This is the front part of a jointed wooden dolphin, from snout to mid-back, in a desk automaton. The datum is the point on the belly where its carrying link enters, with x toward the tail, z up, and y from the middle plane.

- Link: 8 × 4 mm, with square edges, glued in 10 mm deep. Its end sets the height.
- Next segment: round, 18 mm at its front, across a 4 mm gap. The gap starts at x = 21, z = 11 and faces back and 6° down.
- A 0.8 mm wire rope joins them. It stands 8.5 mm deep in the body, glued, but must bend freely over the first 4 mm.
- Eyes: 2.5 mm glass beads at x = -18, z = 13.5, centred 10.5 mm out on each side.
- The same shape serves a second dolphin that passes over a wave crest, so nothing may hang more than 2 mm below the datum.
- A hand may press on the back with 20 N.
- 1,200 a year in the dark colour.

The body is carved from mahogany with a ball cutter, trunk and three fins in one, so no thin fin hangs on a glue joint. The trunk is 63 mm long, 24 mm wide and 28 mm deep. Fin roots are blended at 2 mm on the back and 3 mm at the flippers, which a ball cutter can reach and which thickens the wood where a knock would break it. The flippers sweep back and end about 1 mm below the belly point, clear of the crest.

The mortise is 8.1 × 4.2 mm. Four 2 mm holes at its corners let the link's square edges pass. The hand's load goes straight into its flat floor, 10 mm up.

The rear face is cut at the 6° lean, with its rim rounded to 0.8 mm. The rope's hole starts at 2.2 mm for the free stretch, then funnels down to a 1 mm glued bore. Each eye sits in a 2.6 mm hole, whose floor leaves the bead standing slightly proud.

The part in CadQuery (millimetres):

```python
"""Dark body."""

import math
import cadquery as cq

SLIP = 0.1
LINK_W = 8
LINK_T = 4
LINK_IN = 10
TRUNK = [(-42, 0.4, 11.7, 12.5), (-41.6, 1.2, 10.9, 13.3), (-40.5, 2, 10.1, 14.3), (-38, 3, 9.2, 15.5), (-34, 4.6, 8, 17), (-31, 6, 7, 18.6), (-28, 7.5, 5.9, 21.2),
         (-25, 8.9, 4.7, 24), (-21, 10.3, 3.2, 26.2), (-16, 11.4, 1.6, 27.3), (-10, 12, 0.3, 27.4), (-3, 12.1, -0.6, 26.7), (4, 11.7, -0.9, 25.5), (11, 10.8, -0.7, 23.8),
         (17, 9.8, -0.2, 22), (23, 8.7, 0.5, 20)]
REAR_FACE, REAR_TILT, RIM_R = (21, 11), -6, 0.8
DORSAL = [(18.5, 14.8, 6, 2.9), (21.5, 16, 4.3, 2.3), (23.8, 18, 2.6, 1.7), (25.4, 19.8, 1.8, 1.2), (26.5, 21.1, 1.1, 0.8), (27, 21.6, 0.4, 0.3)]  # z, x, half chord, half thickness
FLIPPER_ROOT, FLIPPER_WAY, FLIPPER_CHORD = (-5.5, 9, 8.5), (10.5, 6, -8.5), (8.5, 0, 10.5)
FLIPPER = [(-3, 0, 6, 2.6), (2, 0.3, 6, 2.8), (6, 0.2, 4.8, 2.3), (9.5, -0.3, 3.3, 1.7), (12.5, -0.4, 2.2, 1.3), (14.6, -0.3, 1.4, 0.9), (15.5, -0.2, 0.5, 0.35)]  # span, shift, half chord, half thickness
DORSAL_BLEND = 2
FLIPPER_BLEND = 3
EYE_AT, EYE_Y, EYE_D, EYE_HOLE_D = (-18, 13.5), 10.5, 2.5, 2.6
SOCKET_L, SOCKET_W, SOCKET_MOUTH = LINK_W + SLIP, LINK_T + 2 * SLIP, -2  # mortise for the link
CORNER_D, CORNER_IN = 2, 0.7  # drilled at its corners, so that the link's square edges pass
SOCKET_CORNERS = [(u * (SOCKET_L / 2 - CORNER_IN), v * (SOCKET_W / 2 - CORNER_IN)) for u in (-1, 1) for v in (-1, 1)]
SPINE_1_D = 0.8
GLUE_PLAY = 0.2
RELIEVED_D, RELIEVED_L, SPINE_BORE, DRILL_POINT = 2.2, 4, 8.5, 118  # depths from each face


def oval(a, b, count=24):
    """A smooth closed wire with half axes a and b."""
    turns = [2 * math.pi * k / count for k in range(count)]
    points = [cq.Vector(a * math.cos(t), b * math.sin(t), 0) for t in turns]
    return cq.Wire.assembleEdges([cq.Edge.makeSpline(points, periodic=True, parameters=list(range(count + 1)))])


def across(x, half, low, high):
    """A section of the dolphin at x."""
    plane = cq.Plane((x, 0, (low + high) / 2), (0, 0, -1), (1, 0, 0))
    return oval((high - low) / 2, half).moved(cq.Location(plane))


REAR_PLANE = cq.Plane((REAR_FACE[0], 0, REAR_FACE[1]), (0, 1, 0), (math.cos(math.radians(REAR_TILT)), 0, math.sin(math.radians(REAR_TILT))))
EYE_FLOOR = EYE_Y - EYE_D / 2


def funnel(rope_d):
    """How far the drill's point reaches from the relief's full diameter to the rope's hole."""
    return (RELIEVED_D - rope_d - GLUE_PLAY) / 2 / math.tan(math.radians(DRILL_POINT / 2))


def spine_hole(rope_d):
    """Relief, funnel and glued bore, from z = 0 down."""
    r = (rope_d + GLUE_PLAY) / 2
    return (
        cq.Workplane("XZ")
        .polyline([(0, 0), (0, -SPINE_BORE), (r, -SPINE_BORE), (r, -RELIEVED_L), (RELIEVED_D / 2, funnel(rope_d) - RELIEVED_L), (RELIEVED_D / 2, 0)])
        .close()
        .revolve(360, (0, 0, 0), (0, 1, 0))
    )


def body_skin():
    """Trunk, dorsal fin and both flippers, carved in one."""
    trunk = cq.Solid.makeLoft([across(*row) for row in TRUNK])
    dorsal = cq.Solid.makeLoft([oval(chord, thick).moved(cq.Location((x, 0, z))) for z, x, chord, thick in DORSAL])
    flipper_at = cq.Location(cq.Plane(FLIPPER_ROOT, FLIPPER_CHORD, FLIPPER_WAY))
    flipper = cq.Solid.makeLoft([oval(chord, thick).moved(flipper_at * cq.Location((shift, 0, span))) for span, shift, chord, thick in FLIPPER])

    # each box holds only the seam where the fin meets the trunk
    return (
        cq.Workplane(obj=trunk)
        .cut(cq.Workplane(REAR_PLANE).rect(60, 60).extrude(20))
        .faces(">X").edges().fillet(RIM_R)
        .union(dorsal)
        .edges(cq.selectors.BoxSelector((8, -5, 17), (24, 5, 26.5), boundingbox=True))
        .fillet(DORSAL_BLEND)
        .union(flipper)
        .edges(cq.selectors.BoxSelector((-15, 3, -5), (15, 14, 20), boundingbox=True))
        .fillet(FLIPPER_BLEND)
        .union(flipper.mirror("XZ"))
        .edges(cq.selectors.BoxSelector((-15, -14, -5), (15, -3, 20), boundingbox=True))
        .fillet(FLIPPER_BLEND)
    )


socket = (
    cq.Workplane("XY", origin=(0, 0, SOCKET_MOUTH))
    .rect(SOCKET_L, SOCKET_W)
    .extrude(LINK_IN - SOCKET_MOUTH)
    .pushPoints(SOCKET_CORNERS)
    .circle(CORNER_D / 2)
    .extrude(LINK_IN - SOCKET_MOUTH)
)
body = body_skin().cut(socket)
for s in (-1, 1):
    eye = cq.Workplane("XZ", origin=(EYE_AT[0], s * EYE_FLOOR, EYE_AT[1])).circle(EYE_HOLE_D / 2).extrude(-s * 2 * EYE_D)
    body = body.cut(eye)
body = body.cut(cq.Workplane(obj=spine_hole(SPINE_1_D).val().moved(cq.Location(REAR_PLANE))))

result = body
```
